This deck turns under a slewing ring, taking 39.2 kN upward, 4.9 kN m tipping and 1,500 N m steering, in dust and wet; 200 a year. From the steering axis, in mm: ring seat 200 to 274 across, 15 above the fork, eight M12 on 232 from 0°, 8 mm dowels at 67.5° and 247.5°; fork plates 19 thick at x ±104.5, M10 at y ±50 and ±100, 10 mm dowels at ±75; steering drive at radius 227, −45°, 56 spigot, six M6 and two 6 mm dowels on 70; angle sensor at radius 228, −138.5°, 48 spigot, three M5 on 62. At radius 165 sit stops (232°, −52°, paired M8 21 apart) and M12 x 1 switches (90°, 219°, −39°); M5 screws hold a guard at (±50, ±78) and clips at (−150, −27.5), (−135, 29.5), (81, 14.5), (140, 14.5), and 67 mm plugs rise through the middle.

One flat plate can hold every neighbour, so I laser-cut it from 15.88 mm S355 and machine the seats. The fork plates stand 104.5 mm out, under a ring that seats from 100 to 137 mm radius. The wheel load therefore passes mostly as compression, and it is mainly tipping that bends the plate.

The top is faced to 15 mm over a 280 mm circle, which gives the ring a flat seat. The bores for steering drive and sensor are cut in the same set-up as the dowel holes, because their distances set the gear meshes; the ring's dowel holes get their last reaming at assembly.

The outline is a 424 mm disc with a square ear for the steering drive and a 110 mm round one for the sensor. Four M10 heads lie under the ring's seat, so all sink 11.5 mm and end below it. A 120 mm hole passes the plugs, and its edges are chamfered 2 mm to spare the cables. Paint keeps rust off, with seats and threads masked.

The model, in CadQuery:

```python
"""Deck."""

import math
import cadquery as cq

EDGE = 0.5
CLEARANCE = {3: 3.4, 5: 5.5, 6: 6.6, 8: 9, 10: 11, 12: 13.5}
COUNTERBORE = {6: 11, 8: 15, 10: 18, 12: 20}
DECK_T = 15.88
RING_SEAT_D, RING_SEAT = 280, 15  # a faced seat in the deck's top, and its height
STEER_RANGE, STEER_STOP = 120, 127
SLEW_GEAR = (4, 94, 0, 0.1)
STEER_GEAR = (4, 19, 0.25, 0.15)
FEEDBACK_GEAR = (4, 20, 0, 0.15)
INNER_PCD = 232
INNER_SCREWS = 8
RING_DOWEL = 8
RING_DOWEL_ANGLES = (67.5, 247.5)
DECK_D, DECK_HOLE, DECK_HOLE_EDGE, DECK_CORNER, DECK_BLEND = 424, 120, 2, 6, 8
EAR_BACK, ROUND_EAR_D = -112, 110
STEER_ANGLE, FEEDBACK_ANGLE = -45, -138.5
DECK_SCREWS_Y, DECK_DOWELS_Y, DECK_SINK = (-100, -50, 50, 100), (-75, 75), 11.5
STOP_R = 165
STOP_SPAN = 15
STOP_SCREWS = 21
CAM_ANGLE = 90
STOP_ANGLES = [CAM_ANGLE + side * (STEER_STOP + STOP_SPAN) for side in (-1, 1)]
SWITCH_D = 12
SWITCH_LATE = 1.5
SWITCH_ANGLES = [CAM_ANGLE + side * (STEER_RANGE + STOP_SPAN / 2 + SWITCH_LATE) for side in (-1, 1)] + [CAM_ANGLE]  # two limits and home
POWER_CLIP, BIG_CLIP, SMALL_CLIP = (20, 15.5, 7.96, 299), (16, 14.5, 7, 294), (12, 13.5, 5.93, 289)  # bundle, its distance to the screw, the liner's straight run and arc
TRACTION_CLIPS = [(-150, -12, -1, POWER_CLIP), (-135, 16, 1, SMALL_CLIP)]  # x, y, the screw's side, size; outside the fork, where a key reaches them with the wheel in
STEERING_CLIPS = [(x, 0, 1, BIG_CLIP) for x in (140, 81)]  # outside the fork, and again beside the cable way
CLIPS = TRACTION_CLIPS + STEERING_CLIPS
GUARD_SCREWS = (50, 78)
FORK_IN = 95
PLATE_T = 19.05
PLATE_MIDDLE = FORK_IN + PLATE_T / 2
PLATE_DOWEL = 10
GEARBOX_PCD = 70
GEARBOX_SINK = 6.5
GEARBOX_DOWEL = (6, 40)
PINION_SPIGOT = 56
HOUSING_NOSE = 48
HOUSING_PCD = 62


def polar(r, angle, centre=(0, 0)):
    return (centre[0] + r * math.cos(math.radians(angle)), centre[1] + r * math.sin(math.radians(angle)))


def spaced(count, start=0):
    return [start + 360 * k / count for k in range(count)]


def circle_of(pcd, count, start=0, centre=(0, 0)):
    return [polar(pcd / 2, angle, centre) for angle in spaced(count, start)]


def centres(a, b):
    return a[0] * ((a[1] + b[1]) / 2 + a[2] + b[2])


STEER_AT = polar(centres(SLEW_GEAR, STEER_GEAR), STEER_ANGLE)
FEEDBACK_AT = polar(centres(SLEW_GEAR, FEEDBACK_GEAR), FEEDBACK_ANGLE)
INNER_HOLES = circle_of(INNER_PCD, INNER_SCREWS)
RING_DOWELS = [polar(INNER_PCD / 2, angle) for angle in RING_DOWEL_ANGLES]
DECK_SCREWS = [(side * PLATE_MIDDLE, y) for side in (-1, 1) for y in DECK_SCREWS_Y]
DECK_DOWELS = [(side * PLATE_MIDDLE, y) for side in (-1, 1) for y in DECK_DOWELS_Y]
GEARBOX_DOWELS = circle_of(GEARBOX_PCD, 2, STEER_ANGLE, STEER_AT)  # about the gearbox's axis; no screw lies under the ring's teeth
GEARBOX_HOLES = [polar(GEARBOX_PCD / 2, STEER_ANGLE + angle, STEER_AT) for angle in spaced(8) if angle % 180]
HOUSING_HOLES = circle_of(HOUSING_PCD, 3, 90, FEEDBACK_AT)
STOP_HOLES = [polar(side * STOP_SCREWS / 2, angle + 90, polar(STOP_R, angle)) for angle in STOP_ANGLES for side in (-1, 1)]
SWITCH_HOLES = [polar(STOP_R, angle) for angle in SWITCH_ANGLES]
CLIP_HOLES = [(x, y + side * size[1]) for x, y, side, size in CLIPS]
GUARD_HOLES = [(side * GUARD_SCREWS[0], end * GUARD_SCREWS[1]) for side in (-1, 1) for end in (-1, 1)]


def deck_blank():
    r = DECK_D / 2
    ear = cq.Workplane("XY").center(*FEEDBACK_AT).circle(ROUND_EAR_D / 2).extrude(DECK_T)
    return (
        cq.Workplane("XY")
        .moveTo(0, -r)
        .lineTo(r, -r)
        .lineTo(r, EAR_BACK)
        .lineTo(math.sqrt(r**2 - EAR_BACK**2), EAR_BACK)
        .threePointArc((-r, 0), (0, -r))
        .close()
        .extrude(DECK_T)
        .union(ear)
        .edges("|Z")
        .edges(">X")
        .fillet(DECK_CORNER)
        .edges("|Z")
        .filter(lambda e: abs(math.hypot(e.Center().x, e.Center().y) - r) < 0.01 and abs(e.Center().x) > 1)
        .fillet(DECK_BLEND)
    )


top = cq.Workplane("XY", origin=(0, 0, DECK_T))

# ring seat and cable way
deck = (
    deck_blank()
    .copyWorkplane(top)
    .pushPoints([(0, 0)])
    .hole(RING_SEAT_D, DECK_T - RING_SEAT)
    .pushPoints([(0, 0)])
    .hole(DECK_HOLE)
    .edges("%CIRCLE")
    .filter(lambda e: abs(e.radius() - DECK_HOLE / 2) < 0.01)
    .chamfer(DECK_HOLE_EDGE)
)

# dowels and spigots, led in from below
deck = (
    deck.copyWorkplane(top)
    .pushPoints(RING_DOWELS)
    .hole(RING_DOWEL)
    .pushPoints(DECK_DOWELS)
    .hole(PLATE_DOWEL)
    .pushPoints([STEER_AT])
    .hole(PINION_SPIGOT)
    .pushPoints(GEARBOX_DOWELS)
    .hole(GEARBOX_DOWEL[0])
    .pushPoints([FEEDBACK_AT])
    .hole(HOUSING_NOSE)
    .faces("<Z")
    .edges("%CIRCLE")
    .filter(lambda e: e.IsClosed() and e.radius() < DECK_HOLE / 2)
    .chamfer(EDGE)
)

# screws and switches
deck = (
    deck.copyWorkplane(top)
    .pushPoints(INNER_HOLES)
    .hole(12)
    .pushPoints(DECK_SCREWS)
    .cboreHole(CLEARANCE[10], COUNTERBORE[10], DECK_SINK)
    .pushPoints(GEARBOX_HOLES)
    .cboreHole(CLEARANCE[6], COUNTERBORE[6], GEARBOX_SINK)
    .pushPoints(HOUSING_HOLES)
    .hole(5)
    .pushPoints(STOP_HOLES)
    .hole(8)
    .pushPoints(SWITCH_HOLES)
    .hole(SWITCH_D)  # M12 x 1
    .pushPoints(CLIP_HOLES + GUARD_HOLES)
    .hole(5)
)

result = deck
```
